- Carries a 300 mm coating die and lets its two ends be raised or lowered separately.
- Datum: midway between two horizontal 5 mm pins at x = ±143.5, z = 0. The plate hangs on them; each moves ±1.25 mm vertically, alone or together.
- Behind: a flat carriage on which the plate slides, held by five sprung posts with M5 threads at x = 0 and ±30, z = -22, and x = ±86, z = -81.
- In front: the die's bar, 225 wide, with M6 screws at x = ±36 and ±104 and 6 mm locating pins at ±54, all at z = -85.5. It covers the two lower posts.
- Adjuster housings below the pins reach inward to x = ±127 and up to z = -14. Two springs at each pin, 6 mm across and 11.5 mm to either side of it, push up at z = -10.
- At the pins there is 10.2 mm of depth in front of the carriage.
- Hanging load 107 N; solvent splashes.
- 60 a year.

The plate must be flat, slide, and resist solvents, so I mill it from 304 and face both sides. It is 10 mm thick, which fits the 10.2 mm at the pins and gives the bar's M6 screws 9 mm of thread.

The body is 236 wide and 105 high, 9 mm clear of each housing. Above the housings it widens into two ears, 322 across and 20 high, whose undersides meet the springs. Half the load on an ear, 54 N at 25.5 mm, gives only about 2 MPa.

Two close round holes would bind if the spacing of the pins were off by more than 0.05 mm. So the left pin has a 5.05 mm hole and the right one a slot 8 mm long and equally high: the left fixes the position, the right only the height.

The five M5 heads are sunk 5.5 mm, half a millimetre below the surface, so the bar lies flat over the lower two. Its locating pins sit in reamed holes.

The model, in FreeCAD:

```python
"""Head plate. Hangs by its ears on the two pins, in a hole on the left and a slot on the right.

The origin is the middle of the front face's lower edge, 95 mm below the pins; y points back.
HEAD_Z, KEEPER_Z, LOW_KEEPER_Z, BAR_Z and HANG_Z are heights in the machine.
"""

import math
import FreeCAD as App
import Part
from FreeCAD import Vector

BACK = Vector(0, 1, 0)
CUT_R = 3
HEAD_Z, HEAD_PLATE = 475, (236, 10, 105)
KEEPER_DX, KEEPER_Z = (-30, 0, 30), 548
LOW_KEEPER_DX, LOW_KEEPER_Z = 86, 489  # two more behind the die bar
KEEPER_M, KEEPER_GRIP = 5, 4.5
EAR_OUT, HANG_SLOT = 17.5, 8
BAR_Z = 474
BAR = (225, 26, 21)
BAR_SCREW_M = 6
BAR_SCREW_DX = (-104, -36, 36, 104)
BAR_DOWEL_DX = 54
TRIM_DX = 143.5
HANG_Z = 570
EAR_H = 20
HANG_D = 5
PIVOT_PLAY = 0.05
DOWEL_D, PIN_LEAD_IN = 6, 0.3
MILLED_R = {6: 3.2, 8: 4.2, 12: 6.5, 16: 8.5, 20: 10.5}  # the inside corner that suits each end mill
CLEARANCE = {2.5: 2.9, 3: 3.4, 4: 4.5, 5: 5.5, 6: 6.6, 8: 9}
COUNTERBORE = {2.5: 5, 3: 6.5, 4: 8, 5: 9.5, 6: 11, 8: 15}


def drill(shape, points, d, depth):
    for p in points:
        shape = shape.cut(Part.makeCylinder(d / 2, depth, p, BACK))
    return shape


def ream(shape, points, d, depth):
    """Holes of H7 with a lead-in."""
    shape = drill(shape, points, d, depth)
    for p in points:
        shape = shape.cut(Part.makeCone(d / 2 + PIN_LEAD_IN, d / 2, PIN_LEAD_IN, p, BACK))
    return shape


def outline(corners):
    """A face from corners (x, z) or (x, z, radius)."""
    points, ends = [Vector(c[0], 0, c[1]) for c in corners], []
    for k, (corner, p) in enumerate(zip(corners, points)):
        if len(corner) < 3:
            ends.append((p,))
            continue
        a = (points[k - 1] - p).normalize()
        b = (points[(k + 1) % len(points)] - p).normalize()
        r, half_angle = corner[2], a.getAngle(b) / 2
        reach = r / math.tan(half_angle)
        middle = p + (a + b).normalize() * (r / math.sin(half_angle) - r)
        ends.append((p + a * reach, middle, p + b * reach))
    edges = []
    for a, b in zip(ends, ends[1:] + ends[:1]):
        if len(a) == 3:
            edges.append(Part.Arc(*a).toShape())
        edges.append(Part.LineSegment(a[-1], b[0]).toShape())
    return Part.Face(Part.Wire(edges))


def mirrored(half):
    return half + [(-c[0], *c[1:]) for c in half[::-1]]


wide, thick, high = HEAD_PLATE
half = [(wide / 2, 0), (wide / 2, high - EAR_H, MILLED_R[12]), (TRIM_DX + EAR_OUT, high - EAR_H, CUT_R), (TRIM_DX + EAR_OUT, high, CUT_R)]
r = (HANG_D + PIVOT_PLAY) / 2
hang_z = HANG_Z - HEAD_Z
bar_z = BAR_Z + BAR[2] / 2 - HEAD_Z

plate = outline(mirrored(half)).extrude(BACK * thick)
plate = ream(plate, [Vector(-TRIM_DX, 0, hang_z)], 2 * r, thick)

x0, x1 = TRIM_DX - HANG_SLOT / 2, TRIM_DX + HANG_SLOT / 2
low, top = hang_z - r, hang_z + r
slot = Part.Wire([
    Part.LineSegment(Vector(x0 + r, 0, low), Vector(x1 - r, 0, low)).toShape(),
    Part.Arc(Vector(x1 - r, 0, low), Vector(x1, 0, hang_z), Vector(x1 - r, 0, top)).toShape(),
    Part.LineSegment(Vector(x1 - r, 0, top), Vector(x0 + r, 0, top)).toShape(),
    Part.Arc(Vector(x0 + r, 0, top), Vector(x0, 0, hang_z), Vector(x0 + r, 0, low)).toShape(),
])
plate = plate.cut(Part.Face(slot).extrude(BACK * thick))

keepers = [Vector(x, 0, KEEPER_Z - HEAD_Z) for x in KEEPER_DX]
keepers += [Vector(x, 0, LOW_KEEPER_Z - HEAD_Z) for x in (-LOW_KEEPER_DX, LOW_KEEPER_DX)]
plate = drill(plate, keepers, CLEARANCE[KEEPER_M], thick)
plate = drill(plate, keepers, COUNTERBORE[KEEPER_M], thick - KEEPER_GRIP)

plate = drill(plate, [Vector(x, 0, bar_z) for x in BAR_SCREW_DX], BAR_SCREW_M, thick)
plate = ream(plate, [Vector(x, 0, bar_z) for x in (-BAR_DOWEL_DX, BAR_DOWEL_DX)], DOWEL_D, thick)

result = plate.removeSplitter()
Part.show(result)
```
